Two of these parts, one on each side of the skull, carry a figure's lower jaw. The left one is also driven. One design must serve both sides.

Sizes are from the hinge axis, with the jaw at mid swing.

- The hinge pin is 12.04 mm where it sits in the left part, and 11.9 mm from there on, through the skull and the right part. It must turn with the jaw.
- The jaw's frame is a steel tube of 20 mm, lying against the part's outer face. It runs level, fore and aft, with its centre line 94 mm below; the part meets it 76 mm ahead.
- The drive's link pin has an M8 thread with 8 mm of full thread, starting 2 mm below the outer face. It sits 80 mm from the axis, forward and 8° above level.
- The jaw swings 14.5° each way, 35 times a minute.
- Worst load: a visitor pulls the chin with 250 N, 390 mm ahead. The driven side takes it all.
- 60 a year, used under a hide that may let in damp.

The part is a bell crank: one arm to the link pin and one to the jaw's frame, 59° apart. The arms are 80 and 121 mm long. As a flat plate it fits either side, so one cut part serves both, and the right one simply has an unused arm.

The link pin sets the thickness. Its thread needs 2 + 8 = 10 mm, so the plate is 10 mm.

The pull makes 250 × 0.39 = 98 N m at the hinge. There the plate is 30 mm wide less the 12 mm bore, so the stress is 98,000 / 1,404 = 70 MPa. At the frame it is 24 mm wide and takes 250 × 0.314 = 79 N m, or 82 MPa. S235 is enough, and it welds to the tube. Bare, it would rust in the damp, so the welded jaw is painted once it is reamed, with bores and threads masked. The arms taper to 24 mm at their ends.

Laser cutting suits an outline of arcs and tangents. The pair is reamed in line after welding, because heat moves the arms. One bore then grips the pin, so that it turns with the jaw. A 0.4 mm chamfer leads it in.

The model, in FreeCAD:

```python
"""Jaw cheek. One arm is the jaw's lever, the other carries its tube frame.
The origin is on the hinge axis. x runs to the link pin, forward and 8 degrees above level; y runs down, and z to the figure's left."""

import math
import FreeCAD as App
import Part
from FreeCAD import Vector

LEVER_PLATE = 10
JAW_KEEL = (-76, -94)  # from the jaw's axis to its tube frame
HINGE_BORE = 12
HOLE_LEAD = 0.4
PIN_THREAD = 8
EYE = 13
CHEEK_BOSS = 15
JAW_ARM = 80
LEVER_ANGLE = 172
UP = Vector(0, 0, 1)


def polar(radius, angle):
    return Vector(radius * math.cos(angle), radius * math.sin(angle), 0)


def mouths(part, d, z):
    """The rims of a plate's reamed holes on one face."""
    return [e for e in part.Edges if isinstance(e.Curve, Part.Circle)
            and math.isclose(e.Curve.Radius, d / 2) and abs(e.Curve.Center.z - z) < 0.01]


eye = EYE - 1
pin = Vector(JAW_ARM, 0, 0)
keel = App.Rotation(UP, -LEVER_ANGLE).multVec(Vector(*JAW_KEEL, 0))
keel_angle = math.atan2(keel.y, keel.x)

# from each arm's direction to the normals of its two tangents
pin_lean = math.acos((CHEEK_BOSS - eye) / pin.Length)
keel_lean = math.acos((CHEEK_BOSS - eye) / keel.Length)

# the inner tangents meet on the bisector of their normals
inner_from, inner_to = keel_angle - keel_lean, pin_lean
corner = polar(CHEEK_BOSS / math.cos((inner_to - inner_from) / 2), (inner_from + inner_to) / 2)

boss_from, boss_to = keel_angle + keel_lean, 2 * math.pi - pin_lean
boss_start = polar(CHEEK_BOSS, boss_from)
boss_end = polar(CHEEK_BOSS, boss_to)
pin_start = pin + polar(eye, -pin_lean)
pin_end = pin + polar(eye, pin_lean)
keel_start = keel + polar(eye, keel_angle - keel_lean)
keel_end = keel + polar(eye, keel_angle + keel_lean)

outline = Part.Wire([
    Part.Arc(boss_start, polar(CHEEK_BOSS, (boss_from + boss_to) / 2), boss_end).toShape(),
    Part.LineSegment(boss_end, pin_start).toShape(),
    Part.Arc(pin_start, pin + polar(eye, 0), pin_end).toShape(),
    Part.LineSegment(pin_end, corner).toShape(),
    Part.LineSegment(corner, keel_start).toShape(),
    Part.Arc(keel_start, keel + polar(eye, keel_angle), keel_end).toShape(),
    Part.LineSegment(keel_end, boss_start).toShape(),
])
part = Part.Face(outline).extrude(UP * LEVER_PLATE)
part = part.cut(Part.makeCylinder(HINGE_BORE / 2, LEVER_PLATE + 2, Vector(0, 0, -1)))
part = part.cut(Part.makeCylinder(PIN_THREAD / 2, LEVER_PLATE + 2, Vector(JAW_ARM, 0, -1)))
part = part.makeChamfer(HOLE_LEAD, mouths(part, HINGE_BORE, LEVER_PLATE))

result = part
Part.show(result)
```
